Inside a robot's neck, one piece joins the drive that nods the 3 kg head to the drive that tilts it sideways. Taking the nod axis as datum (x to the left, y to the back, z up), the nod drive lies along x with its rear face at x = −28.5, and the tilt drive lies along y at z = 60 with its rear face at y = 17; both are 55 mm in diameter, have a 15 mm pilot 1.5 mm high and four M3 threads on a 30 mm circle, and give 19 N m peak. A 15 mm support pin enters 4 mm deep on the nod axis from the far side, where a fixed cheek begins at x = −35.5, and cables pass along both axes; 20 are needed a year.

The two rear faces stand at right angles, so the link is an angle of two 6 mm walls, milled in one piece from 6061. A bolted corner would add screws where the torque turns.

Each wall ends in a 46 mm round pad with a 15 mm bore and four countersunk holes. On the nod axis the same bore takes the drive's pilot from one side and the support pin from the other: 1.5 + 4 mm fits in 6 mm. The outer face at x = −34.5 leaves 1 mm to the cheek.

The rear wall starts at z = 32, because the nod drive reaches up to 27.5. The corner is at least 28 mm tall. At 19 N m it twists with about 19,000 / (0.29 × 28 × 6²) = 65 MPa, which 6061 bears easily. The countersinks keep screw heads out of the 1 mm gap.

The part in CadQuery (millimetres):

```python
"""Neck link."""

import math
import cadquery as cq

NECK_Z = 1460
HEAD_Z = 1520
CLEARANCE = 3.4  # ISO 273 medium
SUNK_HEAD = 2.24
PILOT = 15
CHEEK_GAP = 1
LEAD_IN = 0.4
DRIVE_LENGTH = 64
BACK_CIRCLE = 30
BACK_SCREW = 3
NECK_FORK = 35.5
HEAD_RISE = HEAD_Z - NECK_Z
HEAD_PLATE = (-55, -47)
THICK = 6
ROUND = 23
SINK = SUNK_HEAD * BACK_SCREW  # countersink diameter at the surface


def polar(r, degrees, centre=(0, 0)):
    return centre[0] + r * math.cos(math.radians(degrees)), centre[1] + r * math.sin(math.radians(degrees))


floor, back = (CHEEK_GAP - NECK_FORK, NECK_FORK - DRIVE_LENGTH), HEAD_PLATE[1] + DRIVE_LENGTH

# The cheek on the neck drive, in (y, z)
top = (0, HEAD_RISE - 10)
side = 180 - math.degrees(math.asin((ROUND - 10) / top[1]))
cheek = (
    cq.Workplane("YZ", origin=(floor[0], 0, 0))
    .moveTo(back + THICK, HEAD_RISE)
    .lineTo(0, HEAD_RISE)
    .threePointArc(polar(10, (90 + side) / 2, top), polar(10, side, top))
    .lineTo(*polar(ROUND, side))
    .threePointArc(polar(ROUND, (side + 360) / 2), (ROUND, 0))
    .close()
    .extrude(THICK)
)

# The plate on the head drive, in (x, z)
head, foot = (0, HEAD_RISE), (floor[1] + 7, 38)
upper = 180 - math.degrees(math.acos(ROUND / -floor[0]))
lower = math.degrees(
    math.atan2(head[1] - foot[1], head[0] - foot[0]) - math.acos((6 - ROUND) / math.dist(foot, head))
)
plate = (
    cq.Workplane("XZ", origin=(0, back, 0))
    .moveTo(floor[0], HEAD_RISE)
    .lineTo(floor[0], 32)
    .lineTo(foot[0], 32)
    .threePointArc(polar(6, (lower - 90) / 2, foot), polar(6, lower, foot))
    .lineTo(*polar(ROUND, lower, head))
    .threePointArc(polar(ROUND, (lower + upper) / 2, head), polar(ROUND, upper, head))
    .close()
    .extrude(-THICK)
)

link = cheek.union(plate)

# Countersunk screw holes from outside, pilot bores with a lead-in from the drive's side
for outside, inside in (
    (cq.Workplane("ZY", origin=(floor[0], 0, 0)), cq.Workplane("YZ", origin=(floor[1], 0, 0))),
    (cq.Workplane("ZX", origin=(0, back + THICK, HEAD_RISE)), cq.Workplane("XZ", origin=(0, back, HEAD_RISE))),
):
    link = (
        link.copyWorkplane(outside)
        .polarArray(BACK_CIRCLE / 2, 45, 360, 4)
        .cskHole(CLEARANCE, SINK, 90)
        .copyWorkplane(inside)
        .pushPoints([(0, 0)])
        .cskHole(PILOT, PILOT + 2 * LEAD_IN, 90)
    )

result = link
```
